- Job: one of the two outer cross members under the round floor of an industrial furnace.
- Datum: the top of the skids, and the furnace's vertical axis.
- It lies across four skids, each 70 mm wide, whose centrelines are 180 and 540 mm on either side of the axis. It is fixed to them.
- The 8 mm floor plate rests on it, with its underside 42 mm above the skids.
- Its own centreline runs 375 mm from the axis.
- A ring of 700 mm inside radius surrounds the cross members, and the joist must drop in.
- Load: 8 kN spread along its length, which is a quarter of the loaded furnace plus a third for uneven loading.
- Dry shop floor.
- 60 a year.

The joist has to fill a 42 mm gap and span 360 mm between skids. A rolled channel in S235 does that with two saw cuts, and welds readily to skids and floor.

I lay it flat, with its 65 mm back on the skids and both toes up under the floor plate. That gives a broad foot below and two lines of support above. The back is 5.5 mm thick. The legs of a rolled 65 x 42 channel taper, and are 7.5 mm thick halfway up; the program draws them plain, at 5.5 mm. The outside sizes are the same.

Over one span the load gives 7.1 N/mm x 360² / 8 = 115 N·m. The section modulus at the toes is about 4600 mm³ as drawn, so the stress is 25 MPa. The rolled bar's thicker legs lower it a little.

The length follows from the ring. The outer corners lie 407.5 mm from the axis, where a square-cut bar can be 1138 mm long at most. At 1130 mm it drops in with 4 mm to spare at each end, and needs no slanted cuts.

CAD program (build123d, mm):

```python
"""Short joist, along x, with its back on z = 0, the top of the skids.

The origin is at the middle of its own length and width, 375 mm from the furnace's axis.
"""

from build123d import *

SHELL_Z = 80
BOTTOM_T = 8
SKID_H = 30
JOIST_W = 65
JOIST_H = SHELL_Z - BOTTOM_T - SKID_H
JOIST_T = 5.5
SHORT_JOIST_L = 1130
CUT = Mode.SUBTRACT
length = SHORT_JOIST_L

with BuildPart() as part:
    with BuildSketch(Plane.YZ):
        Rectangle(JOIST_W, JOIST_H, align=(Align.CENTER, Align.MIN))
        with Locations((0, JOIST_T)):
            Rectangle(JOIST_W - 2 * JOIST_T, JOIST_H, align=(Align.CENTER, Align.MIN), mode=CUT)
    extrude(amount=length / 2, both=True)

result = part.part
```
